A motor stands with its shaft pointing down into a greased gear room and carries a spur pinion on a key. Something must keep the pinion up against the shaft's shoulder.

- Shaft: 35 mm diameter, with an M8 thread in its end. The end lies 1 mm inside the pinion's lower face, which is the datum.
- Pinion: that face is flat from the 35 mm bore out to 68 mm diameter. A 10 mm wide keyway cuts it, with corners 21.4 mm from the axis.
- Load: spur teeth give no axial thrust. What remains is the pinion's weight, about 1 kg, and knocks of up to 100 N.
- Free height below the pinion: 20 mm, including any screw head.
- Quantity: 300 a year.

A plain disc under the head of an M8 screw is enough, because it only has to carry 100 N. I turn it from C45 bar, with a 9 mm hole and 0.5 mm chamfers outside.

The diameter follows from the keyway. A 46 mm disc bears out to 22.5 mm from the axis inside its chamfer, past the keyway's corners at 21.4 mm, so an unbroken ring of pinion face rests on it.

The disc is 4 mm thick. With the 8 mm screw head it takes 12 mm of the 20 mm below the pinion. Since the shaft ends 1 mm short, the disc presses on the pinion and not on the shaft. It spans about 11 mm from the screw's head to the pinion's bore, so the screw is tightened lightly and locked with adhesive; full M8 preload would dish the disc.

The part in FreeCAD (millimetres):

```python
"""Large end washer. z = 0 is the pinion's lower face, and z points down, away from the motor."""

import FreeCAD as App
import Part
from FreeCAD import Vector

LEAD = 0.5  # chamfer of the outer edges
END_WASHER = 4  # thickness of the washer that holds a pinion on its motor
DIAMETER = 46
BORE = 9  # clearance hole for M8

washer = Part.makeCylinder(DIAMETER / 2, END_WASHER)
washer = washer.makeChamfer(LEAD, [e for e in washer.Edges if isinstance(e.Curve, Part.Circle)])
washer = washer.cut(Part.makeCylinder(BORE / 2, END_WASHER + 2, Vector(0, 0, -1)))

result = washer
Part.show(result)
```
